- Two of these hold a 32 kg battery on its tray in an indoor vehicle, one at each end.
- The battery is 280 mm wide, 400 long and 230 high. It slides out lengthwise when one retainer is off.
- Datum: tray floor at the battery's end face. Two M6 threads lie 26 mm beyond it, 130 mm apart, and the tray ends at 45 mm.
- A foam strip, 150 × 16 × 5 mm, goes between retainer and battery top; it works best squeezed by 30%.
- Worst load: the vehicle hangs 30 degrees askew in slings, and the battery leans on one retainer with 160 N.
- Battery length varies by a millimetre or two.
- 300 a year.

One folded strip can stop the battery from sliding and from lifting. It has a foot on the tray, an upright against the end face and a hook over the top, with two folds in 3 mm S235.

It is 160 mm wide, enough for the two screws and the foam. With 160 N at half the battery's height, the foot sees 160 × 115 = 18 N m. At its weakest line, through the screw slots, that is about 83 MPa.

The hook reaches 25 mm over the battery and sits 233.5 mm up. The foam then has 3.5 mm of its 5, which is the 30% squeeze, and takes up differences in height.

The 6.6 mm holes are drawn out by 4 mm along the battery, so the upright can be pushed against the case before the screws are tightened. Zinc plating protects the cut edges.

The part in build123d (millimetres):

```python
"""Battery retainer."""

from build123d import *

def four(x, y):
    return [(i * x, j * y) for j in (-1, 1) for i in (-1, 1)]


CLEAR = {3: 3.4, 4: 4.5, 5: 5.5, 6: 6.6, 8: 9, 12: 13.5}  # ISO 273, medium
BRACKET_T = 3
BATTERY = (280, 400, 230)
TRAY_L = 490
RETAINER_W = 160
RETAINER_HOOK = 25
PAD_GAP = 3.5
TRAY_SCREWS = four(65, 226)
CUT = Mode.SUBTRACT


def folded(points, t, r=None):
    """The section of a folded sheet that lies to the left of the points; r is its inside radius."""
    r, path = r or t, [Vector(*p) for p in points]
    ways = [(b - a).normalized() for a, b in zip(path, path[1:])]
    normals = [Vector(-w.Y, w.X) for w in ways]
    mitres = [normals[0], *[(a + b) / (1 + a.dot(b)) for a, b in zip(normals, normals[1:])], normals[-1]]
    other = [p + m * t for p, m in zip(path, mitres)]
    with BuildSketch() as section:
        Polygon(*path, *other[::-1], align=None)
        for k, (a, b) in enumerate(zip(ways, ways[1:]), 1):
            outer, inner = (path[k], other[k]) if a.cross(b).Z > 0 else (other[k], path[k])
            fillet(section.vertices().sort_by_distance(outer)[0], r + t)
            fillet(section.vertices().sort_by_distance(inner)[0], r)
    return section.sketch


end, hook = BATTERY[1] / 2, BATTERY[2] + PAD_GAP
with BuildPart() as retainer:
    extrude(Plane.YZ * folded([(-RETAINER_HOOK, hook), (0, hook), (0, 0), (TRAY_L / 2 - end, 0)], BRACKET_T), RETAINER_W / 2, both=True)
    with BuildSketch(), Locations(*[(x, y - end) for x, y in TRAY_SCREWS if y > 0]):
        SlotCenterToCenter(4, CLEAR[6], rotation=90)
    extrude(amount=BRACKET_T, mode=CUT)

result = retainer.part
```
